Soft skin for the palm of a prosthetic hand. It gives grip and keeps dirt out of the thumb's drive. 200 a year.

Datum: x from the wrist toward the fingers, y out of the palm, z toward the thumb.
- A rigid palm shell backs it from x 7.4 to 92.3 mm, about 41 mm wide at the wrist and 78 mm at the knuckles. Its rim, 1.3 mm thick, lies at y 3.9.
- The hand's back cover ends at y 3, and the wrist's flange at x 6.5. The skin must seal both gaps of 0.9 mm.
- The two outer knuckles stand at the shell's front corners, which are cut off for them. The skin must leave the same corners free, from x 87 at y 3 to y 8 at x 93.5.
- The thumb swings 80° about a line along x at y 18.3, z 20, and flexes 40° about a pivot 15.8 mm from that line, at x 23. The skin is drawn with the thumb at the lateral end of its swing, 76° from y toward z, and its segment 38° from x; the opposed place is the other end.
- The thumb's tip has a groove round its root, 1.6 mm wide and 0.6 mm deep, 39 mm from the pivot; the section there is about 26 × 21 mm.
- Detents hold the swing with about 0.3 N m before friction; the skin mustn't pull the thumb out of them.
- It must come off without tools.

The skin must stretch with the thumb, yet stay on without glue. I mould palm and thumb sleeve as one piece in silicone of Shore A 20; a joint between them would sit where the skin flexes most. So soft a rubber can be stretched off its core despite the undercuts.

The palm's wall is 1.4 mm and the sleeve's 1.2 mm, thinner so that the thumb's swing meets less resistance. I estimate 10 N of pull in the opposed place. Whether the detents hold against it has to be tested.

Round the palm, an inward bead 1.2 mm thick hooks under the shell's rim. The gaps there are 0.9 mm, so the bead is squeezed by 0.3 mm and seals against cover and flange. It is interrupted at the two front corners, which are cut off 6.5 mm back and 5 mm up for the outer knuckles. A second bead inside the sleeve's end snaps into the thumb's groove and is 0.3 mm tight on its floor. The lip outside it is rounded.

Creases 2.2 mm wide and 0.6 mm deep run across the palm and round the ball of the thumb.

CAD program (FreeCAD, mm):

```python
"""Gaiter. The palm's skin and the thumb's sleeve are one moulding of Shore A 20."""

import math
import FreeCAD as App
import Part
from FreeCAD import Vector

SIDE = 0.1  # the bead stops this far short of the shell's inner face
SWING_Y = 18.3
SWING_Z = 20
THUMB_PLANE = 76
PIVOT = (23, 15.8)
THUMB_RISE = 38
CUFF_X, CUFF_LIP_R = 39, 0.5  # the gaiter's sleeve ends in a thin round lip
CUFF_GROOVE_DEPTH = 0.6
CUFF_SQUEEZE = 0.3
THUMB_ROWS = [  # back point, palm point, half width, fullness
    (36.2, 49.8, 52, 29.2, 10.5, 2.7), (42.9, 55.1, 58.7, 34.4, 10.7, 2.7), (49, 58.6, 61.8, 38, 10.8, 2.7), (57, 60, 65, 40.4, 10.5, 2.6),
    (68, 60.5, 70, 41, 10, 2.6), (79, 59.6, 79, 41.4, 9.3, 2.6), (87.5, 58, 87.5, 42.7, 8.3, 2.5)]
BOOT_BALL = [  # three rings in the hand's frame, each from the back by way of the fingers' side; the first two lie on the palm
    [(29.5, 5.5, 36), (52, 7.5, 38), (62.5, 13, 28), (58, 14.5, 9), (47, 15, -0.5), (33, 17, -2.5), (19, 19, -0.5), (11, 19.5, 8), (9, 13.5, 17.5), (14, 6.5, 27.5)],
    [(30, 8, 34.5), (50.5, 10.5, 36), (57, 15.5, 27.5), (53, 19, 11.5), (45, 20, 3.5), (33, 21, 2), (20.5, 21.5, 4), (15, 21, 10), (12.5, 15.5, 18.5), (16, 9, 27.5)],
    [(30, 8.5, 38), (50, 13, 38.5), (57, 20, 31), (53.5, 27, 20), (45, 30, 15), (33, 31, 14), (21, 29.5, 15.5), (13, 25, 20), (10.5, 18, 26), (15.5, 11, 33.5)]]
BOOT_ROWS = [  # from there to the cuff, in the frame that swings with the thumb: x along the swing line, y away from it
    (6.2, 15, 54.5, 20, 14, 2.7), (4.2, 25.5, 51.3, 24, 14.2, 2.7), (19.5, 37, 54.3, 27.5, 13.4, 2.6), (32.3, 47.4, 57.4, 31.1, 12.2, 2.6), (42.9, 56.1, 60, 34.2, 11.6, 2.7)]
BOOT_WALL, BLEND_ANGLE, BLEND_SINK, BOOT_HEART = 1.2, 8, 0.1, (34, 8, 20)  # the sleeve starts just under the palm's skin, and is closed at a point inside the hand
PALM_ROWS = [  # x, little side, thumb side, palm, back, fullness of palm and back
    (6.5, -21.5, 21.5, 21.3, -21.5, 1.9, 2.1), (13.5, -28.5, 28, 20.5, -22, 2.2, 2.4), (22, -33.5, 34, 18.5, -22.5, 2.7, 2.8),
    (32, -36.8, 37, 16.5, -22.8, 3.5, 3.3), (46, -38.6, 38, 14.5, -23, 5, 4.5), (66, -39.6, 39, 13, -22.8, 6.5, 6.2),
    (93.5, -41, 39.8, 13, -21.8, 7, 7)]
PALM_START, PALM_END, SEAM_Y = PALM_ROWS[0][0], PALM_ROWS[-1][0], 3
MOUND = (36, 22, 28, 26, 14.5)  # ball of the thumb: x, z, its radii along both, height
GAITER_WALL = 1.4
SHELL_WALL = 1.3
BEAD = 1.2
CORNER_CUT = (6.5, 5)  # where the gaiter clears the outer knuckles
GROOVE_W, GROOVE_DEPTH = 2.2, 0.6
CUFF_SEAM, CUFF_SEAM_W, PALM_SEAM, PALM_SEAM_W, SEAM_DEPTH = (12, 4.5), 1, (61, 14), 0.5, 0.25  # the band round the wrist and the line up the palm end at these x, z
GROOVES = [  # centre lines as x, z
    [(86.5, -43), (86.5, 37)], [(79.5, -43), (79.5, 37)], [(72.5, -43), (72.5, -8)],
    [(70.6, -9), (59, -18), (44, -23.2), (26, -24)],
    [(72.5, 37), (72.5, 20), (69, 5.5), (61, -5), (50, -12.5), (36, -15.5), (19, -14.5)],
    [(65.5, 37), (65.5, 21), (62.5, 9.5), (57, 1.8), (49, -3.5), (34, -6.2), (17, -4.8)]]
CHASSIS_Y = (2, 5.5, 8.5)  # heights of the plate inside the hand; the cutter for the line up the palm starts at the last


def smooth(rows, count):
    """Rows at even steps, on curves that pass through the given rows and never overshoot them."""
    steps = [max(abs(v - u) for u, v in zip(a[:5], b[:5])) for a, b in zip(rows, rows[1:])]
    rates = [[(v - u) / h for u, v in zip(a, b)] for a, b, h in zip(rows, rows[1:], steps)]
    slopes = [rates[0], *([2 * p * q / (p + q) if p * q > 0 else 0 for p, q in zip(a, b)] for a, b in zip(rates, rates[1:])), rates[-1]]
    starts, out = [0], []
    for step in steps:
        starts.append(starts[-1] + step)
    for i in range(count):
        s = starts[-1] * i / (count - 1)
        k = min(sum(start <= s for start in starts), len(steps)) - 1
        t, h = (s - starts[k]) / steps[k], steps[k]
        out.append([(1 + 2 * t) * (1 - t) ** 2 * a + t * (1 - t) ** 2 * h * p + t * t * (3 - 2 * t) * b + t * t * (t - 1) * h * q
                    for a, b, p, q in zip(rows[k], rows[k + 1], slopes[k], slopes[k + 1])])
    return out


def oval(turn, fullness):
    """The point of a unit superellipse in that direction: fullness 2 is a circle, 6 nearly a square."""
    c, s = math.cos(turn), math.sin(turn)
    r = (abs(c) ** fullness + abs(s) ** fullness) ** (-1 / fullness)
    return r * c, r * s


def spline(points, **options):
    curve = Part.BSplineCurve()
    curve.interpolate(Points=points, **options)
    return curve.toShape()


def ring_through(points):
    return Part.Wire([spline(points, PeriodicFlag=True, Parameters=[float(i) for i in range(len(points) + 1)])])


def parameter_along(edge, fraction):
    """The edge's parameter at that fraction of its length."""
    return edge.Curve.parameterAtDistance(edge.Length * fraction, edge.FirstParameter)


def loft(sections, solid=True, ruled=False):
    return Part.makeLoft(sections, solid, ruled, False, 8)


def oval_ring(row, around):
    """Points round a digit's section, from its back point, palm point, half width and fullness."""
    back, palm = Vector(*row[0:2]), Vector(*row[2:4])
    ring = [oval(math.tau * (around // 4 + j + 0.5) / around, row[5]) for j in range(around)]
    return [(back + palm) * 0.5 + (back - palm) * (0.5 * c) + Vector(0, 0, row[4] * s) for c, s in ring]


def limb(rows, wall=0.0, count=14):
    """A smooth digit through such rows; with wall, what lies that far inside it."""
    rows, sections = smooth(rows, count), []
    for k, row in enumerate(rows):
        before, after = rows[max(k - 1, 0)], rows[min(k + 1, count - 1)]
        ends = [Vector(*row[0:2]), Vector(*row[2:4])]
        chord = (ends[1] - ends[0]).normalize()
        for i, inward in enumerate((chord, chord * -1)):
            run = (Vector(*after[2 * i:2 * i + 2]) - Vector(*before[2 * i:2 * i + 2])).normalize()
            ends[i] = ends[i] + inward * (wall / max(abs(run.cross(chord).z), 0.6))
        sections.append(ring_through(oval_ring((ends[0].x, ends[0].y, ends[1].x, ends[1].y, row[4] - wall, row[5]), 20)))
    return loft(sections)


def palm_skin(wall=0.0):
    """The palm's half of the hand; with wall, the room inside it, open at the seam and both ends."""
    rows, sections = smooth(PALM_ROWS, 16), []
    mound_x, mound_z, mound_l, mound_w, mound_h = MOUND
    for k, (x, low, high, palm, _, fullness, _) in enumerate(rows):
        before, after = rows[max(k - 1, 0)], rows[min(k + 1, len(rows) - 1)]
        inset = wall * math.hypot(1, (after[2] - before[2]) / (after[0] - before[0]))
        seam = SEAM_Y - wall / 4
        height = palm - wall - seam
        x += wall / 8 * ((k == len(rows) - 1) - (k == 0))
        points = []
        for j in range(25):
            c, s = oval(math.pi * (j / 24 + math.sin(math.tau * j / 24) / 12), fullness)
            z = (low + high) / 2 + ((high - low) / 2 - inset) * c
            away = ((x - mound_x) / (mound_l - wall / 2)) ** 2 + ((z - mound_z) / (mound_w - wall / 2)) ** 2
            rise = mound_h * math.exp(-1.8 * away - 1.6 * away ** 2)
            points.append(Vector(x, seam + (height + rise) * s * (0 < j < 24), z))
        arch = spline(points, Parameters=[float(j) for j in range(25)])
        sections.append(Part.Wire([arch, Part.LineSegment(points[-1], points[0]).toShape()]))
    return loft(sections)


def block(xs, ys, zs):
    return Part.makeBox(*(abs(b - a) for a, b in (xs, ys, zs)), Vector(min(xs), min(ys), min(zs)))


THUMB_IN_HAND = App.Placement(Vector(0, SWING_Y, SWING_Z), App.Rotation(Vector(1, 0, 0), THUMB_PLANE))
SEGMENT_IN_THUMB = App.Placement(Vector(*PIVOT), App.Rotation(Vector(0, 0, 1), THUMB_RISE))


def boot_rings(around=32):
    """Points round the gaiter's sleeve, in the hand's frame: from the palm's skin over the ball of the thumb and the elbow to the cuff."""
    palm = max(palm_skin(BLEND_SINK).Faces, key=lambda face: face.Area)
    edges = [ring_through([Vector(*point) for point in ring]).Edges[0] for ring in BOOT_BALL]
    feet, roots, ball = ([edge.valueAt(parameter_along(edge, (j + 0.5) / around)) for j in range(around)] for edge in edges)
    feet, roots = ([palm.distToShape(Part.Vertex(point))[1][0][0] for point in ring] for ring in (feet, roots))
    for j, foot in enumerate(feet):  # the blend leaves the skin at a flat angle
        out, run = palm.normalAt(*palm.Surface.parameter(foot)), roots[j] - foot
        roots[j] = roots[j] + out * (max(-run.dot(out), 0) + run.Length * math.tan(math.radians(BLEND_ANGLE)))
    rings = [feet, roots, ball, *([THUMB_IN_HAND.multVec(point) for point in oval_ring(row, around)] for row in BOOT_ROWS)]
    for _ in range(2):  # rounds the corners between the rings
        rings = [rings[0], *([p + (q - p) * t for p, q in zip(a, b)] for a, b in zip(rings, rings[1:]) for t in (0.25, 0.75)), rings[-1]]
    return rings


def boot_skin(inside=False):
    """The sleeve as a body that is closed inside the palm, or the room in it."""
    rings, sections = boot_rings(), []
    for k, ring in enumerate(rings):
        before, after = rings[max(k - 1, 0)], rings[min(k + 1, len(rings) - 1)]
        wall = inside * (GAITER_WALL if k < len(rings) / 4 else BOOT_WALL)
        inward = [(after[j] - before[j]).cross(ring[(j + 1) % len(ring)] - ring[j - 1]).normalize() for j in range(len(ring))]
        sections.append(ring_through([point + way * wall for point, way in zip(ring, inward)]))
    middle = sum(rings[-1], Vector()) * (1 / len(rings[-1]))
    ends = (Vector(*BOOT_HEART), sections[0]), (middle, sections[-1])
    shells = [loft(sections, solid=False), *(loft([Part.Vertex(point), section], solid=False, ruled=True) for point, section in ends)]
    skin = Part.makeCompound([face for shell in shells for face in shell.Faces])
    skin.sewShape()
    skin = Part.makeSolid(skin.Shells[0])
    if not skin.isValid():
        skin.fix(1e-7, 1e-7, 1e-7)
    if inside:
        return skin
    rims = [edge for edge in skin.Edges if not edge.Degenerated and len(edge.Vertexes) == 1]
    return skin.makeFillet(CUFF_LIP_R, [max(rims, key=lambda edge: edge.CenterOfMass.z)])


def boot_rooms():
    """Inside the sleeve, and inside the bead of its cuff."""
    segment = (THUMB_IN_HAND * SEGMENT_IN_THUMB).toMatrix()
    cuff, mouth = (block((x, CUFF_X + 3), (-20, 30), (-15, 15)).transformed(segment) for x in (CUFF_X, CUFF_X - 1))
    bead = limb(THUMB_ROWS, CUFF_GROOVE_DEPTH + CUFF_SQUEEZE).transformed(THUMB_IN_HAND.toMatrix())
    return boot_skin(True).cut(cuff), bead.common(mouth)


def knuckle_corner():
    back, up = CORNER_CUT
    points = [(PALM_END - 2 * back, SEAM_Y - up), (PALM_END + back, SEAM_Y - up), (PALM_END + back, SEAM_Y + 2 * up)]
    outline = Part.makePolygon([Vector(x, y, -50) for x, y in points + points[:1]])
    return Part.Face(outline).extrude(Vector(0, 0, 100))


def shell_room():
    """What the gaiter and its beads enclose."""
    return palm_skin(GAITER_WALL).common(block((PALM_START + BEAD, PALM_END - BEAD), (SEAM_Y + BEAD, 40), (-50, 50)))


def groove_cutters():
    cutters = []
    for line in GROOVES:
        points = [Vector(x, SEAM_Y + 3, z) for x, z in line]
        path = spline(points) if len(points) > 2 else Part.LineSegment(*points).toShape()
        stations = [parameter_along(path, k / 12) for k in range(13)]
        centres = [path.valueAt(u) for u in stations]
        runs = [path.tangentAt(u) * (GROOVE_W / 2) for u in stations]
        left, right = ([p + run.cross(Vector(0, side, 0)) for p, run in zip(centres, runs)] for side in (1, -1))
        outline = Part.Wire([
            spline(left),
            Part.Arc(left[-1], centres[-1] + runs[-1], right[-1]).toShape(),
            spline(right),
            Part.Arc(right[0], centres[0] - runs[0], left[0]).toShape()])
        cutters.append(Part.Face(outline).extrude(Vector(0, 30, 0)))
    return cutters[0].multiFuse(cutters[1:]).cut(palm_skin(GROOVE_DEPTH))


def seam_cutters():
    (cuff_x, cuff_z), (line_x, line_z) = CUFF_SEAM, PALM_SEAM
    cuff = block((cuff_x - CUFF_SEAM_W / 2, cuff_x + CUFF_SEAM_W / 2), (0, 40), (-40, cuff_z))
    line = block((line_x, PALM_END + 1), (CHASSIS_Y[2], 40), (line_z - PALM_SEAM_W / 2, line_z + PALM_SEAM_W / 2))
    return [seam.cut(palm_skin(SEAM_DEPTH)) for seam in (cuff, line)]


def gaiter_outside():
    outside = palm_skin()
    for tool in (groove_cutters(), *seam_cutters(), knuckle_corner()):
        outside = outside.cut(tool)
    return outside.fuse(boot_skin())


def gaiter_rooms():
    """The room for the palm shell, the opening between the beads, and the rooms in the thumb's sleeve."""
    return shell_room(), palm_skin(GAITER_WALL + SHELL_WALL - SIDE), *boot_rooms()


gaiter = gaiter_outside()
for room in gaiter_rooms():
    gaiter = gaiter.cut(room)

result = gaiter.removeSplitter()
Part.show(result)
```
